In a robot's hand, two parallel shafts 140 mm apart must turn at the same speed and in the same direction. An idler between them has 40 teeth of module 2, 20 degrees, 16 mm wide and hardened. One and the same gear is wanted for both shafts.

- Centre distance to the idler: 70 mm.
- Shaft seat: 24.05 mm across and 35 mm long, starting at the inner ring of a 6005 ball bearing (25 × 47 × 12 mm).
- The idler's teeth start 20 mm beyond that ring.
- A circlip beside the bearing's outer ring leaves 40 mm free across.
- Peak torque 25 N m, both ways, at 2,960 rpm, in a closed gear room.
- The gear is never taken off its shaft.
- Needed: 600 a year.

Equal speeds need equal gears, and the 70 mm distance gives 70 − 40 = 30 teeth. The peak tooth force is 25 N m / 30 mm = 833 N, about 70 MPa at the root over 16 mm of width. 16MnCr5, hobbed and case-hardened, carries that and wears like the idler.

A hub 30 mm across reaches 20 mm back to the bearing's inner ring. It sets the gear's place without a separate spacer and passes the circlip with 5 mm to spare on the radius.

The bore is ground to 24 mm, 0.05 mm under the shaft. The hub's length alone then holds about 170 N m at a friction of 0.12. A keyway would cut into a wall of only 3 mm, so there is none.

The model, in build123d:

```python
"""Cross wheel. Its hub rests on the bearing; z = 0 on the teeth."""

from build123d import *
from math import atan2, cos, radians, sin, sqrt, tan

STOCK = 0.15                            # for the grinder, on turned seats


def gear_outline(module, teeth):
    """Involute teeth, 20 degrees, thinned for backlash."""
    pitch, tip, root = module * teeth / 2, module * (teeth / 2 + 1), module * (teeth / 2 - 1.25)
    base = pitch * cos(radians(20))
    thick = (3.1416 / 2 - 0.04) / teeth + tan(radians(20)) - radians(20)
    start = max(base, root)
    with BuildSketch(mode=Mode.PRIVATE) as s:
        Circle(root)
        with BuildSketch(mode=Mode.PRIVATE) as tooth:
            with BuildLine():
                flank = []
                for k in range(5):
                    r = start + (tip - start) * k / 4
                    roll = sqrt(max((r / base)**2 - 1, 0))
                    a = thick - (roll - atan2(roll, 1))
                    flank.append((r * cos(a), r * sin(a)))
                low = atan2(flank[0][1], flank[0][0])
                if base > root:         # the hob rounds the foot
                    low += 0.05 * module / root
                foot = ((root - 1) * cos(low), (root - 1) * sin(low))
                Line(foot, flank[0])
                Spline(*flank)
                Line(flank[-1], (flank[-1][0], -flank[-1][1]))
                Spline(*[(x, -y) for x, y in reversed(flank)])
                Line((flank[0][0], -flank[0][1]), (foot[0], -foot[1]))
                Line((foot[0], -foot[1]), foot)
            make_face()
        with PolarLocations(0, teeth):
            add(tooth.sketch)
    return s.sketch


def tooth_gaps(module, teeth, turn=0):
    """What the hob takes out of the blank."""
    with BuildSketch(mode=Mode.PRIVATE) as s:
        Circle(module * (teeth / 2 + 1) + 1)
        add(Rot(0, 0, turn) * gear_outline(module, teeth), mode=Mode.SUBTRACT)
    return s.sketch


def tip_radius(module, teeth):
    return module * (teeth / 2 + 1)


DISC_OUT = 134
GEAR6_MODULE = 2
GEAR6_WHEEL = 30
GEAR6_Y, GEAR6_T = 150, 16
HAND_BEARING_Y = DISC_OUT - 16


def make_tooth_wheel(module, teeth, profile, start, end, raw=False):
    """profile: half section (radius, height); teeth from start to end. raw: turned, with stock for the grinder."""
    with BuildPart() as p:
        with BuildSketch(Plane.XZ):
            Polygon(*profile, align=None)
        revolve(axis=Axis.Z)
        if not raw:
            with BuildSketch(Plane.XY.offset(start)):
                add(tooth_gaps(module, teeth))
            extrude(amount=end - start, mode=Mode.SUBTRACT)
    return p.part


WHEEL6_SEAT = 12
raw = False

tip, hub, bore = tip_radius(GEAR6_MODULE, GEAR6_WHEEL), HAND_BEARING_Y + 12 - GEAR6_Y, WHEEL6_SEAT - (STOCK if raw else 0)

result = make_tooth_wheel(GEAR6_MODULE, GEAR6_WHEEL, [(bore, hub), (15, hub), (15, 0), (tip - 0.5, 0), (tip, 0.5), (tip, GEAR6_T - 0.5), (tip - 0.5, GEAR6_T), (bore, GEAR6_T)], 0, GEAR6_T, raw)
```
